This part passes an actuator's pull into the carrier that lifts a floor scrubber's squeegee. It stands on the top edges of two upright webs, each 6 mm thick and 39 mm apart over their outer faces. Taking the front web's front face and top edge as datum, the actuator's 6 mm pin lies 31.5 mm ahead and 14 mm above while it lifts. The pin sits in a rod fork with a 6.4 mm gap. Once the squeegee is on the floor, the pin must be free to run back 30 mm along a line that rises 10° to the rear. The pull is about 200 N in use and 900 N if something jams. Dirty water splashes it. We build 300 a year.

The fork's gap settles the thickness: 6 mm sheet enters 6.4 mm with a little play. A flat piece of S235, laser-cut and powder coated with the carrier, is enough, since all the forces lie in its plane.

Its foot is 43 mm long, so it spans both webs and can be welded to each. From there a nose reaches forward to the pin.

The slot is 6.6 mm wide and 36.6 mm long overall, which gives the 6 mm pin its 30 mm of travel. It rises 10° to the rear, as asked. While lifting, the pin bears on the front end, where 7.2 mm of metal remains. A jam shears that with 900 / (2 × 7.2 × 6) = 10 MPa. The corners away from the weld are rounded.

CAD program (CadQuery, mm):

```python
"""Lift horn. The pin's slot lets the squeegee ride on its tail wheels.

Drawn in its place on the robot: y points forward and z up, from the floor under the middle of the rear axle.
The front web's front face is at y = -185.5 and its top edge at z = 98.
"""

import math
import cadquery as cq

LINK_T = 6
HORN_PIN = cq.Vector(0, -154, 112)
CARRIER_TOP = 98
PIN_SLOT = 6.6
SQUEEGEE_FLOAT, FLOAT_TILT = 30, 10  # the horn's slot lets the squeegee ride up at the foot of a 10 degree ramp

y, z = HORN_PIN.y, HORN_PIN.z
tilt = math.radians(FLOAT_TILT)

piece = (
    cq.Workplane("YZ")
    .polyline([
        (-225, CARRIER_TOP),
        (-182, CARRIER_TOP),
        (y - 8, z - 16),
        (y + 14, z - 5),
        (y + 5, z + 14),
        (-192, z + 18),
        (-225, z - 4),
    ])
    .close()
    .extrude(LINK_T / 2, both=True)
)
piece = piece.edges("|X").filter(lambda e: e.Center().y > y - 10).fillet(8)
piece = piece.edges(cq.selectors.NearestToPointSelector((0, -192, z + 18))).fillet(12)
piece = piece.edges(cq.selectors.NearestToPointSelector((0, -225, z - 4))).fillet(4)

# The slot runs astern and up from the pin
slot = (
    cq.Workplane("YZ")
    .center(y - SQUEEGEE_FLOAT / 2 * math.cos(tilt), z + SQUEEGEE_FLOAT / 2 * math.sin(tilt))
    .slot2D(SQUEEGEE_FLOAT + PIN_SLOT, PIN_SLOT, -FLOAT_TILT)
    .extrude(10, both=True)
)

result = piece.cut(slot)
```
